Carbon dioxide at 30 bar must not escape where a vertical tube, 500 mm across, slides 400 mm out of a fixed one. This piece holds the seal there. From the tube's axis: the fixed tube above has a 510 mm bore and a 600 mm outside, and is welded on. Two packing rings of 540 mm nominal size, 25 mm high and 542 mm across their free lips, and a guide bush 50 mm long and 540 mm across go inside. A follower below holds them with six M16 bolts at 310 mm radius. Three cylinders stand on top at 440 mm radius, each with a 150 mm flange, a 36 mm rod passing down and three M16 bolts at 60 mm from its own axis. Each pushes with up to 50 kN. A shield wall stands 690 mm from the axis. One is needed a year.

One plate can house the seal and carry the cylinders, which keeps both square to the same axis. It is flame-cut from S355, and its faces are ground. The bore is cut small and machined to size after the fixed tube is welded on, since the packing needs a smooth, round wall and the weld's heat would distort it. The thickness of 100 mm comes from the contents: 50 mm of bush above 50 mm of packing. The fixed tube's smaller bore is the shoulder they press against.

The bore is 540.8 mm, so the bush slips in. The packing's free lips are 1.2 mm wider, and are squeezed against the wall. A square lower edge would cut them on their way in, so that edge has a lead-in chamfer, 1 mm deep and 3 mm long, which opens the mouth to 542.8 mm. It is machined with the bore, and leaves the lower ring 22 mm of straight wall. The diameter of 1,100 mm leaves 35 mm outside the cylinder flanges and stays clear of the shield wall. Bending is slight, since each 50 kN acts only 140 mm outside the fixed tube.

Three 40 mm holes pass the rods with 2 mm all round. All M16 threads are blind, 25 mm deep for the follower and 35 mm for the cylinders. They are drilled after welding, so that heat cannot shift the patterns.

CAD program (CadQuery, mm):

```python
"""Gland box."""

from math import cos, radians, sin
import cadquery as cq

PITCH = {3: 0.5, 4: 0.7, 5: 0.8, 6: 1, 8: 1.25, 10: 1.5, 12: 1.75, 16: 2, 20: 2.5, 24: 3, 30: 3.5}  # ISO 261, coarse
GLAND_T = 100
GLAND_BORE = 540
GLAND_BOLT_R = 310
RAM_R = 440
GLAND_PLAY = 0.8
PACKING_LEAD = (1, 3)  # chamfer of the bore's lower edge, deep and long, past which the packing's lips go in


def polar(r, angle):
    return r * cos(radians(angle)), r * sin(radians(angle))


def around(r, count, first=0):
    return [polar(r, first + 360 * k / count) for k in range(count)]


def turned(profile):
    """Revolved about z from corners (r, z)."""
    return cq.Workplane("XZ").polyline(profile).close().revolve(360, (0, 0), (0, 1))


def tapped(m, depth):
    """A blind tapped hole: the thread at its major diameter, three pitches of core hole, and the drill's point."""
    core, deep = m - PITCH[m], depth + 3 * PITCH[m]
    return turned([(0, 0), (m / 2, 0), (m / 2, depth), (core / 2, depth), (core / 2, deep), (0, deep + 0.3 * core)])


RAM_BOLTS = around(60, 3)
RAMS = around(RAM_R, 3, 30)


def make_gland_box():
    r, (deep, long) = (GLAND_BORE + GLAND_PLAY) / 2, PACKING_LEAD
    top, bottom = GLAND_T / 2, -GLAND_T / 2
    box = turned([(r + deep, bottom), (1100 / 2, bottom), (1100 / 2, top), (r, top), (r, bottom + long)])
    box = box.faces(">Z").workplane(origin=(0, 0, 0)).pushPoints(RAMS).hole(40)

    gland_bolt = tapped(16, 25)
    for x, y in around(GLAND_BOLT_R, 6):
        box = box.cut(gland_bolt.translate((x, y, bottom)))

    ram_bolt = tapped(16, 35).rotate((0, 0, 0), (1, 0, 0), 180)
    for x, y in RAMS:
        for a, b in RAM_BOLTS:
            box = box.cut(ram_bolt.translate((x + a, y + b, top)))
    return box


result = make_gland_box()
```
